- Carries the bell and propeller of a quadcopter's outrunner motor.
- Heights are from the arm's top face.
- Two 4 x 9 x 4 mm ball bearings sit at 2 to 6 mm and 8.5 to 12.5 mm. Their inner rings are 5.6 mm outside. The shaft must slide out of them for repair.
- The aluminium bell has a 5.00 mm hole from 14.7 to 18.5 mm and must not turn on the shaft.
- The propeller's hub, 7.5 mm thick with a 5.1 mm bore, lies on the bell. An M5 x 0.8 lock nut with 5.9 mm of thread clamps it.
- Below the lower bearing, a 0.8 mm thick O-ring, a washer and an M2.5 x 4 screw hold the shaft down.
- Loads: 16 N upward, 0.18 N m, 30,000 rpm, and blade strikes.
- 40,000 a year; spinning mass should be small.

Blade strikes bend soft shafts, so I use 42CrMo4, turned and hardened. The journal and the bell's seat are then ground in one holding, so that they run true to each other.

From below, a 4 mm journal is a push fit in both bearings. A 5.6 mm collar carries the bell and rests on the upper inner ring, clear of the outer one. Above it the seat is 5.03 mm, a press fit in the bell. Even at a contact pressure of 50 MPa and a friction of 0.1, its 3.8 mm length holds 0.7 N m, four times the torque. The M5 thread runs from 22.5 mm to the top at 33, which covers the nut from 26 to 31.9.

The lower end stands 0.65 mm out below the bearing's face, so the washer squeezes the 0.8 mm O-ring and takes up the end play. An M2.5 thread 5 mm deep takes the screw and leaves a 0.75 mm wall, which 16 N stresses to about 2 MPa. The 2.05 mm tapping hole goes on right through and saves 0.7 g.

The part in CadQuery (millimetres):

```python
"""Motor shaft."""

import cadquery as cq

STATOR_Z = 5.5
STATOR_H = 7
STATOR_TOP = STATOR_Z + STATOR_H
JOURNAL_D = 4
BEARING_RING_D = 5.6
CAP_UNDER = 14.7
SEAT_Z = 18.5
PRESS = 0.03
LEAD_IN = 0.3
SHAFT_D = 5
SHAFT_TOP = 33
SHAFT_END, SHAFT_TAP_L = 1.35, 5
KEEPER_D = 2.5
KEEPER_DRILL = 2.05

journal, seat, collar, thread = JOURNAL_D / 2, (SHAFT_D + PRESS) / 2, BEARING_RING_D / 2, SHAFT_D / 2
shaft = (
    cq.Workplane("XZ")
    .polyline([
        (KEEPER_D / 2, SHAFT_END), (journal - 0.2, SHAFT_END), (journal, SHAFT_END + 0.2), (journal, STATOR_TOP),
        (collar, STATOR_TOP), (collar, CAP_UNDER),
        (seat, CAP_UNDER), (seat, SEAT_Z), (thread, SEAT_Z + LEAD_IN), (thread, SHAFT_TOP - 0.5), (thread - 0.5, SHAFT_TOP),
        (KEEPER_DRILL / 2, SHAFT_TOP), (KEEPER_DRILL / 2, SHAFT_END + SHAFT_TAP_L), (KEEPER_D / 2, SHAFT_END + SHAFT_TAP_L),
    ])
    .close()
    .revolve(360, (0, 0, 0), (0, 1, 0))
)

result = shaft
```
